- Closes a side port of a vacuum vessel when no valve is fitted. It is pushed on and pulled off by hand, without tools or grease.
- Datum: the port's mouth, on its axis. The port is a rigid plastic tube, 15 mm outside at the mouth and widening by 1° a side away from it. Its outer edge is rounded by 0.5 mm and its opening is 12 mm across.
- The tube is free for 17 mm behind the mouth. A flange runs alongside, 15 mm from the axis.
- Inside the vessel the pressure is up to 0.95 bar below atmosphere for 24 hours, which presses on the closure with up to 17 N.
- Room temperature, water and ethanol vapour.
- Each vessel has two: 20,000 a year.

A stretched elastic cup seals on the tube's outside without grease, and the vacuum pulls it tighter against the mouth. It is injection moulded in TPE, soft enough to be stripped off its core.

The bore is 14.4 mm at the closed end and widens by 1° a side, like the tube. It is therefore stretched by about 0.6 mm along all but the last millimetre of its 10 mm depth. The mouth opens to 15.75 mm, so the cap starts easily over the 15 mm tube.

Side wall and end are both 1.6 mm thick, which suits even moulding. A bead 20 mm across and 1.5 mm high gives the fingers an edge to pull on, and stays 5 mm clear of the flange.

The part in CadQuery (millimetres):

```python
"""Port cap, stretched over the port. The cap's own mouth lies at z = 0; the port's mouth, the datum, meets the closed end at z = 10, and +z points away from the vessel."""

from math import radians, tan
import cadquery as cq

DRAFT, LEAD_IN = 1, 0.5
ARM_D = 15
CAP_DEPTH, CAP_WALL, CAP_GRIP = 10, 1.6, 0.6  # TPE of 80 Shore A
CAP_BEAD_D, CAP_BEAD_H = 20, 1.5


def lean(height, angle=DRAFT):
    return height * tan(radians(angle))


def round_corner(sketch, x, y, radius):
    """Rounds the sketch's corner that lies nearest to (x, y)."""
    nearest = cq.selectors.NearestToPointSelector((x, y, 0))
    return sketch.reset().vertices(nearest).fillet(radius).reset()


def outline(*corners):
    """A half section to revolve; a third figure at a corner rounds it."""
    points = [corner[:2] for corner in corners]
    section = cq.Sketch().polygon([*points, points[0]])
    for corner in corners:
        if len(corner) == 3:
            section = round_corner(section, *corner)
    return section


inner = (ARM_D - CAP_GRIP) / 2
mouth, top = inner + lean(CAP_DEPTH), CAP_DEPTH + CAP_WALL
section = outline((0, CAP_DEPTH), (inner, CAP_DEPTH, 0.5), (mouth, 2 * LEAD_IN), (mouth + LEAD_IN, 0), (CAP_BEAD_D / 2, 0),
                  (CAP_BEAD_D / 2, CAP_BEAD_H, 0.5), (mouth + CAP_WALL, CAP_BEAD_H), (inner + CAP_WALL, top, 1.5), (0, top))
cap = cq.Workplane("XZ").placeSketch(section).revolve(360, (0, 0, 0), (0, 1, 0))

result = cap
```
